- Needed: 2,000 a year, the upper half of a neck hinge that is folded by hand.
- Datum: the pivot's axis at mid-width; heights along the upper tube.
- Upper tube: 46 x 30 mm, 1.5 mm wall, mouth 42 mm up, centre 5 mm behind the pivot; M3 holes in front and sides, 54 mm up.
- Fork: a gap 20 mm wide. When open, the fork's tube leans back 25 degrees from this one, and its rear shoulder, 9 mm below the pivot along its own tube, takes the stop. The neck folds 120 degrees forward, until a flat on this piece, 6 mm ahead of the pivot, meets the fork's.
- Pivot bolt: 12 mm, with a 17 mm hexagon head that must not turn. The head's underside lies 6.5 mm left and pulls left with 930 N.
- Friction washer, 25 x 15 x 1 mm: its outer face 10 mm left.
- Sleeve, 24.08 mm, fixed from 4.6 mm right outward; a 3 mm cable goes from it up the tube.
- Latch: a steel bolt, 2.7 mm thick, with a 15 degree wedge on its front rises along the fork's tube to 13 mm below the pivot and must leave no play. Its tip reaches from 6 mm left to 3 mm right.

The bolt's pull, the washer's torque and the latch all meet in this piece, so it is moulded in glass-filled nylon. The mould opens along the pivot, with slides for the hollow spigot and the front.

It is 19.2 mm wide, which leaves 0.4 mm on each side in the fork. A 0.6 mm recess centres the washer and lets it stand out to the fork's cheek. The bolt's head sits in a hexagon of 17.12 mm, on a 2.5 mm floor directly behind the washer. It presses there with 930 N / 135 mm² = 6.9 MPa.

The right side is a 22 mm cup with a window toward the tube for the cable. The sleeve's seat is reamed to 24.0 mm, since a drafted bore would grip only at one end.

A lug behind the pivot stands on the fork's shoulder. The notch touches the latch only on its sloping flank. With 0.5 mm behind the bolt and 0.8 mm above it, the wedge has room to draw the lug down.

The part in build123d (millimetres):

```python
"""Hinge tongue."""

import math
from build123d import *

DRAFT, PIN_DRAFT = 1, 0.55
TUBE_OFF = 5
LOWER_LEAN, UPPER_LEAN = 28, 3
FOLD_RANGE = 120  # forward, until 35 degrees are left between the tubes
TUBE_W, TUBE_D, TUBE_FLAT, TUBE_BEVEL = 46, 30, 16, (3.5, 2.5)
TUBE_WALL = 1.5
SPIGOT_L = 35
SPIGOT_PLAY = 0.2
SPIGOT_WALL = 2
LAND_W = 8
RIB_W = 1.1
KNUCKLE_L = 42
SCREW_IN = 12
BARREL_R = 15.5
BARREL_L = 60
GAP_HALF = 10
STEM_FROM = 9
FLAT_X, FLAT_TOP, FLAT_END = -6, 28.5, 35  # the flat on the tongue's front, which is the folded stop
TONGUE_HALF = 9.6
RING_T = 2
CUP_Y = -4.5
CUP_D = 22
WASHER_D = 25
WASHER_T = 1
PIVOT_D = 12
PIVOT_AF = 17
PIVOT_HEAD = 3
PIVOT_Y = -6.5
SLEEVE_D = 24
SLEEVE_Y = 4.6
SEAT_D = 23.2
CATCH_T = 2.7
CATCH_W = 12
CATCH_TIP = -13
CATCH_FLOOR = -41
WEDGE_ANGLE, WEDGE_ROOT, WEDGE_SIDE, WEDGE_SPARE, NOTCH_PLAY = 15, -16.6, 3, 0.8, 0.5  # self-locking from a friction of 0.14
BORE_R = BARREL_R - 2.5
OPEN, FOLDED = Rot(0, LOWER_LEAN - UPPER_LEAN, 0), Rot(0, UPPER_LEAN - LOWER_LEAN - FOLD_RANGE, 0)  # the fork from the open tongue; the folded tongue from the fork


def tan(degrees):
    return math.tan(math.radians(degrees))


def facing(at, way):
    """A place whose z points along way."""
    return Plane(at, x_dir=(0, 1, 0) if abs(Vector(way).X) > 0.5 else (1, 0, 0), z_dir=way).location


def cone(at, d, length, draft=DRAFT, way=(0, 0, 1)):
    """A boss or core pin that is d across at its start and widens by its draft."""
    plane = Plane(facing(at, Vector(way) * math.copysign(1, length)))
    if not draft:
        return Solid.make_cylinder(d / 2, abs(length), plane)
    return Solid.make_cone(d / 2, d / 2 + abs(length) * tan(draft), abs(length), plane)


def slab(points, y0, y1):
    """A side profile of (x, z), from y0 to y1."""
    return Solid.extrude(Face(Wire.make_polygon([(x, y0, z) for x, z in points])), (0, y1 - y0, 0))


def pad(x0, x1, y0, y1, z0, z1, draft=DRAFT, corner=0):
    """A block that has its full size at z0 and narrows by its draft toward z1."""
    with BuildPart() as block:
        with BuildSketch(Plane.XY.offset(z0)):
            with Locations(((x0 + x1) / 2, (y0 + y1) / 2)):
                Rectangle(abs(x1 - x0), abs(y1 - y0))
            if corner:
                fillet(vertices(), corner)
        extrude(amount=z1 - z0, taper=draft)
    return block.part


def neck_corners(inset):
    """A quarter of the tube's section: the end of the side flat, the end of the bevel, and the crown's x."""
    return ((TUBE_FLAT / 2 - 0.32 * inset, TUBE_W / 2 - inset),
            (TUBE_FLAT / 2 + TUBE_BEVEL[0] - 0.84 * inset, TUBE_W / 2 - TUBE_BEVEL[1] - 0.63 * inset), TUBE_D / 2 - inset)


def neck_section(inset, z=0, x=0, heel=None):
    """The tube's section: crowned front and back, bevels and flat sides. With heel, the back is square at that x."""
    (fx, fy), (bx, by), crown = neck_corners(inset)
    with BuildSketch(Plane((x, 0, z))) as section:
        with BuildLine():
            ThreePointArc((-bx, by), (-crown, 0), (-bx, -by))
            if heel:
                Polyline((-bx, -by), (-fx, -fy), (heel, -fy), (heel, fy), (-fx, fy), (-bx, by))
            else:
                Polyline((-bx, -by), (-fx, -fy), (fx, -fy), (bx, -by))
                ThreePointArc((bx, -by), (crown, 0), (bx, by))
                Polyline((bx, by), (fx, fy), (-fx, fy), (-bx, by))
        make_face()
        if heel:
            fillet(vertices().group_by(Axis.X)[-1], 6)
    return section.sketch


def neck_taper(inset, z0, z1, draft, x=0):
    """A length of the tube's section, inset at z0, that narrows by draft toward z1."""
    ends = neck_section(inset, z0, x), neck_section(inset + abs(z1 - z0) * tan(draft), z1, x)
    return Solid.make_loft([end.wire() for end in ends], ruled=True)


def lands(z0, z1, x=0, ribbed=False):
    """A cross through the tube's flats and crowns. There a spigot or socket has no play and no draft, on a land or on two crush ribs."""
    def cross(half, draft):
        return pad(x - half, x + half, -30, 30, z0, z1, draft) + pad(x - 30, x + 30, -half, half, z0, z1, draft)
    return cross(LAND_W / 2, PIN_DRAFT) - cross(LAND_W / 2 - RIB_W, -PIN_DRAFT) if ribbed else cross(LAND_W / 2, 0)


def spigot_lands(z0, z1, x=0, ribbed=False):
    """The four lands on which a tube is driven over a spigot, with their lead-in at z1."""
    lead = math.copysign(3, z1 - z0)
    sections = neck_section(TUBE_WALL, z0, x), neck_section(TUBE_WALL, z1 - lead, x), neck_section(TUBE_WALL + 0.9, z1, x)
    return Solid.make_loft([section.wire() for section in sections], ruled=True) & lands(z0, z1, x, ribbed)


def side_screws(z, inset=0.0, x=0):
    """Places on both sides of a tube that face outward."""
    return [facing((x, s * (TUBE_W / 2 - inset), z), (0, s, 0)) for s in (-1, 1)]


def tube_screws(z, inset=0.0, x=0):
    return side_screws(z, inset, x) + [facing((x + inset - TUBE_D / 2, 0, z), (-1, 0, 0))]


SPIGOT = TUBE_WALL + SPIGOT_PLAY


def drum(radius, half, draft):
    """A barrel about y that narrows from its middle by draft."""
    return cone((0, 0, 0), 2 * radius, half, -draft, (0, 1, 0)) + cone((0, 0, 0), 2 * radius, -half, -draft, (0, 1, 0))


def fold_relief(way, inset=0.0):
    """What is taken off the front of a hinge half: the two flats that meet when the neck is folded."""
    if way < 0:
        return FOLDED * slab([(FLAT_X - inset, 0), (30, 0), (30, 60), (FLAT_X - inset, 60)], -40, 40)
    flat, crown = FLAT_X + inset, TUBE_OFF - TUBE_D / 2 - 0.2 + inset
    return slab([(flat + inset / 8, 0), (flat, FLAT_TOP), (crown, FLAT_END), (-30, FLAT_END), (-30, 0)], -40, 40)


def knuckle_inserts(way):
    return tube_screws(way * (KNUCKLE_L + SCREW_IN), SPIGOT, x=TUBE_OFF)


def knuckle_room(way):
    """The hollow of a hinge half, with a rib for each insert and, in the fork, the catch's housing."""
    end = way * (KNUCKLE_L + SPIGOT_L)
    with BuildPart() as room:
        add(neck_taper(SPIGOT + SPIGOT_WALL, end, way * (STEM_FROM + 5), 0.55, TUBE_OFF))
        walls = [(s * (TONGUE_HALF - 2.4), s * BARREL_L) for s in (-1, 1)] if way > 0 else [(-GAP_HALF - RING_T, GAP_HALF + RING_T)]
        add([bore(y0, y1, 2 * BARREL_R + 6, 0) for y0, y1 in walls], mode=Mode.SUBTRACT)
        Cylinder(BORE_R + 2, BARREL_L, rotation=(90, 0, 0), mode=Mode.SUBTRACT)
        add(fold_relief(way, 2.3), mode=Mode.SUBTRACT)
        if way < 0:
            add(pad(-20, CATCH_T / 2 + 2.6, -CATCH_W / 2 - 2.4, CATCH_W / 2 + 2.4, 0, CATCH_FLOOR - 2, 0.55), mode=Mode.SUBTRACT)
        for x, y, _ in (place.position for place in knuckle_inserts(way)):
            add(pad(x - 4.2, x + 4.2, y - 4.2, y + 4.2, way * BORE_R, end + way, 0.55, 1.5), mode=Mode.SUBTRACT)
    return room.part


def knuckle_stem(way):
    """The stem and spigot of a hinge half, which runs up (1) or down (-1) from the pivot."""
    end = way * (KNUCKLE_L + SPIGOT_L)
    with BuildPart() as stem:
        extrude(neck_section(0, way * STEM_FROM, TUBE_OFF), amount=KNUCKLE_L - STEM_FROM, dir=(0, 0, way))
        add(fold_relief(way), mode=Mode.SUBTRACT)
        for s in (-1, 1):  # draft on the shoulders
            split(bisect_by=Plane((0, s * GAP_HALF * (way < 0), way * STEM_FROM), z_dir=(0, -s * tan(DRAFT), way)))
        extrude(neck_section(SPIGOT, way * KNUCKLE_L, TUBE_OFF), amount=SPIGOT_L - 1, dir=(0, 0, way))
        add(neck_taper(SPIGOT, end - way, end, 30, TUBE_OFF))
        add(spigot_lands(way * KNUCKLE_L, end, TUBE_OFF))
        add(knuckle_room(way), mode=Mode.SUBTRACT)
        with Locations(*knuckle_inserts(way)):
            Cylinder(2, 12, mode=Mode.SUBTRACT)
    return stem.part


def bore(y0, y1, d, draft=0.6):
    """A bore on the pivot's axis that is d across at its floor y0 and opens toward y1."""
    return cone((0, y0, 0), d, y1 - y0, draft, (0, 1, 0))


def tongue_cable_way():
    return pad(-3, 9, CUP_Y + 1.2, SLEEVE_Y - 0.6, 22, 3, 0.55)


def on_wedge(z):
    """The point at height z on the bolt's sloping front, with the latch shut."""
    return (z - WEDGE_ROOT) * tan(WEDGE_ANGLE) - CATCH_T / 2, z


def catch_notch():
    """Its front flank lies on the bolt's wedge. The back flank stands clear and flares."""
    floor, back = CATCH_TIP + WEDGE_SPARE, CATCH_T / 2 + NOTCH_PLAY
    blind, mouth = WEDGE_SIDE + NOTCH_PLAY, back + (floor - WEDGE_ROOT) * tan(WEDGE_ANGLE)
    ends = []
    for y in (blind, -GAP_HALF):
        draft = (WEDGE_SIDE - y) * tan(0.6)
        flanks = [(mouth + draft, WEDGE_ROOT), (back + draft, floor + draft), *[(x - draft, z) for x, z in map(on_wedge, (floor + draft, WEDGE_ROOT))]]
        ends.append(Wire.make_polygon([(x, y, z) for x, z in flanks]))
    return OPEN * Solid.make_loft(ends, ruled=True)


reamed = True

with BuildPart() as tongue:
    add(knuckle_stem(1))
    add([bore(s * TONGUE_HALF, s * BARREL_L, 2 * BARREL_R + 1) for s in (-1, 1)], mode=Mode.SUBTRACT)
    add(drum(BARREL_R, TONGUE_HALF, 0.6))
    with BuildSketch(Plane(OPEN * Plane.XZ.location)):  # the open stop, which stands on the fork's shoulder
        Polygon((10, -STEM_FROM), (18.5, -STEM_FROM), (18.5, 3 - STEM_FROM), (13, 6 - STEM_FROM), align=None)
    extrude(amount=TONGUE_HALF - 1, both=True, taper=0.55)
    add(catch_notch(), mode=Mode.SUBTRACT)
    add(bore(WASHER_T - GAP_HALF, -GAP_HALF, WASHER_D + 0.2, 0), mode=Mode.SUBTRACT)
    add([bore(0, -GAP_HALF, PIVOT_D + 0.12, 0), bore(CUP_Y, GAP_HALF, CUP_D), tongue_cable_way()], mode=Mode.SUBTRACT)
    add([bore(SLEEVE_Y, GAP_HALF, SEAT_D), bore(SLEEVE_Y, SLEEVE_Y - 1, SEAT_D, -50)], mode=Mode.SUBTRACT)  # the sleeve's seat as moulded, chamfered into the cup
    with BuildSketch(Plane.XZ.offset(-PIVOT_Y)):  # keys the bolt's head
        RegularPolygon(PIVOT_AF / 2 + 0.06, 6, major_radius=False)
    extrude(amount=-PIVOT_HEAD, mode=Mode.SUBTRACT)
    if reamed:
        add(bore(SLEEVE_Y, GAP_HALF, SLEEVE_D, 0), mode=Mode.SUBTRACT)

result = tongue.part
```
